Inside the base of a serving robot, a level deck ties four pillars together at mid height and carries two voltage converters. Measure from the robot's centre, x sideways and y rearward.

- Pillars: 17 mm hexagons on a radius of 165 mm, at 40, 140, 220 and 320 degrees. The lower ones end in M8 studs 16 mm long; the upper ones screw on above the deck. Each presses with up to 500 N.
- Converters: 110 g each, M4 fixings at x ±16 and ±84, y 130, reached from above only.
- The battery's housing lies 9 mm under the deck there.
- Cable bundles rise at x ±84, y 62 and x ±61, y -118, in grommets for 34 mm holes.
- Two warm motors stand below at x ±61, y 0, and their air must rise.
- Nothing may pass radius 210 mm, or 190 mm at the pillars' angles: the base's shell is lowered over the deck, and four tabs on it, 40 mm wide, reach in that far.

120 a year.

A flat disc does all of this, laser cut from 4 mm 5052 sheet, which needs no coating indoors. At 372 mm across it reaches 21 mm beyond the pillars' centres, and the shell's tabs pass its edge with 4 mm to spare, so it can't grow there.

The studs pass through 8.5 mm holes, and the upper pillars clamp the sheet; 4 mm uses little of the 16 mm stud. A pillar's 500 N spreads over about 190 mm2, under 3 MPa.

Nobody can hold a nut beneath the converters, so their four holes are drilled to 5.4 mm for M4 self-clinching nuts. These stand 2 mm out below, which leaves 7 mm over the battery's housing.

A window of 200 x 110 mm lies over the motors and lets their warm air up. It keeps at least 16 mm of sheet to the four 34 mm cable holes, so the disc still braces the pillars.

CAD program (CadQuery, mm):

```python
"""Lower deck."""

import math
import cadquery as cq

CLINCH_HOLE = 5.4
PILLAR_R = 165
PILLAR_ANGLES = (40, 140, 220, 320)
DECK_R = 186
LOWER_T = 4
LOWER_WINDOW = (200, 110, 20)
LOWER_WINDOW_Y = -30
RISER = (84, 62)
MOTOR_WAY = (61, -118)
WAY_D = 34
CONVERTER = (58, 50, 22)
CONVERTER_AT = (50, 130)
STUD_HOLE = 8.5


def polar(radius, degrees):
    return radius * math.cos(math.radians(degrees)), radius * math.sin(math.radians(degrees))


def pillar_spots():
    return [polar(PILLAR_R, angle) for angle in PILLAR_ANGLES]


def sides(x, y):
    return [(x, y), (-x, y)]


def ear_screws(size, x, y):
    """The two screws of a boxed unit with a lug at each end."""
    return [(x + side * (size[0] / 2 + 5), y) for side in (1, -1)]


def unit_screws(size, at):
    """The four screws of a pair of boxed units."""
    return [p for spot in sides(*at) for p in ear_screws(size, *spot)]


part = cq.Workplane("XY").circle(DECK_R).extrude(LOWER_T)
for spots, d in (
    (pillar_spots(), STUD_HOLE),
    (sides(*RISER) + sides(*MOTOR_WAY), WAY_D),
    (unit_screws(CONVERTER, CONVERTER_AT), CLINCH_HOLE),
):
    part = part.faces(">Z").workplane(origin=(0, 0, LOWER_T)).pushPoints(spots).hole(d)

width, height, corner_r = LOWER_WINDOW
window = (
    cq.Workplane("XY")
    .center(0, LOWER_WINDOW_Y)
    .rect(width, height)
    .extrude(LOWER_T)
    .edges("|Z")
    .fillet(corner_r)
)

result = part.cut(window)
```
